A water fitting passes through the bottom of a submarine's round hull and is tightened from outside, where nobody can hold the nut inside. This part holds it.
- Hull: PVC, 118.6 mm bore, with a 10.2 mm hole for the M10 x 1 fitting.
- Nut: hexagon 14 mm across flats, 3 mm thick.
- Tightening torque: 1.5 N m.
- Along the hull, from the hole's axis: a leak probe ends 11.4 mm ahead, and a flange begins 8.6 mm aft.
- A hand-turned union nut, 15 mm across, comes down to 6.5 mm above the bore's lowest line.
- Wet now and then.
- Needed: one a year.

The nut needs a flat seat in a round pipe and something to stop it turning. A small PVC block, milled and cemented into the hull, does both.

Its back is rounded to 118.45 mm to lie in the bore. The floor under the nut is 2 mm above the bore's lowest line. A slot 14.2 mm wide runs the whole length, so the nut slides in from the end and its flats meet the walls. At 1.5 N m each wall takes about 1500/8.1 = 185 N, and has 3.9 mm of thickness behind it.

The length is 16 mm, because the flange leaves only 8.6 mm aft of the axis. The top lies 4.5 mm above the bore, 2 mm under the union nut. A 10.2 mm hole passes the fitting.

The model, in CadQuery:

```python
"""Inlet pad. The origin is on the hull's axis; z points aft and y up."""

import cadquery as cq

BOND = 0.15  # play of a cemented seat, on the diameter
PIPE_BORE = 118.6  # the hull's pipe is bored out to this, so that the flanges' seats are true
INLET_HOLE = 10.2
INLET_NUT, INLET_PAD, INLET_PAD_FLOOR = (14, 3), (16, 22, 4.5), 2  # the pad gives the nut a flat seat in the round hull, and keeps it from turning

(long, wide, high), bottom = INLET_PAD, -PIPE_BORE / 2

block = cq.Workplane("XY", origin=(0, bottom, 0)).box(wide, high, long, centered=(True, False, True))
slot = cq.Workplane("XY", origin=(0, bottom + INLET_PAD_FLOOR, 0)).box(
    INLET_NUT[0] + 0.2, high, long, centered=(True, False, True)
)
hole = cq.Workplane("XZ", origin=(0, bottom + high, 0)).circle(INLET_HOLE / 2).extrude(high)

pad = (
    cq.Workplane("XY")
    .circle((PIPE_BORE - BOND) / 2)
    .extrude(long / 2, both=True)
    .intersect(block)
    .cut(slot)
    .cut(hole)
)

result = pad
```
